- Function: bottom plate of a welded roller arm, tying its pivot tube to the plate that carries the feed motor.
- Datum: tube axis; x toward the motor, y rearward.
- Tube: 90 mm outside diameter.
- Motor plate: rear face at y −95. Motor axis at x 133.
- The box above has a flat underside from x 68 to x 198 and ends at y 5.
- Two hoses leave downward at x 107 and 159, y −36, with 31 mm ferrules. A leak hose leaves at x 133, y −77, with an 18 mm ferrule.
- Load: half of the arm's 10 kNm closing moment.
- The hoses flex as the arm swings; mud and bark collect.
- One for a left and one for a right arm in each head: 600 a year.

Closing moment has to get from tube to motor plate past three hoses. I use 15 mm S355 with a collar 14 mm wide all round the tube. Half of 10 kNm at the tube's 45 mm radius is 111 kN; over 283 mm of weld with a 10.5 mm throat that is 37 MPa.

The two feed hoses share one 100 × 50 mm window, with at least 8 mm round their ferrules. The leak hose gets a 28 mm slot that joins this window and opens at the front edge. That edge is welded to the motor plate on both sides of the slot, so the motor plate bridges the gap. Rounded corners keep the window from starting cracks.

The plate is flat and laser cut, and the same piece turned over fits the other arm, so there is one drawing for both.

CAD program (CadQuery, mm):

```python
"""Arm floor."""

from math import radians, tan
import cadquery as cq

ARM_TUBE = 90
ROLLER_U = 133
FACE_V = 115
OCTAGON, FACE_T, ARM_PLATE_T, ARM_DEPTH = 316, 20, 15, 100
COLLAR_R = ARM_TUBE / 2 + 14  # of floor and roof, round the tube


def window(width, height, r, spot):
    return (
        cq.Workplane("XY")
        .center(*spot)
        .rect(width, height)
        .extrude(ARM_PLATE_T)
        .edges("|Z")
        .fillet(r)
    )


FACET = OCTAGON * tan(radians(22.5))

front, rear = FACE_T - FACE_V, FACE_T - FACE_V + ARM_DEPTH
inner, outer = ROLLER_U - FACET / 2, ROLLER_U + FACET / 2

collar = cq.Workplane("XY").circle(COLLAR_R).extrude(ARM_PLATE_T)
arm = (
    cq.Workplane("XY")
    .polyline([(-25, front), (outer, front), (outer, rear), (inner, rear), (0, 0)])
    .close()
    .extrude(ARM_PLATE_T)
)
bore = cq.Workplane("XY").circle((ARM_TUBE + 0.4) / 2).extrude(ARM_PLATE_T)

result = (
    collar.union(arm)
    .cut(window(100, 50, 20, (ROLLER_U, -36)))  # for the motor's hoses
    .cut(window(28, 80, 12, (ROLLER_U, -79)))  # and its leak line
    .cut(bore)
)
```
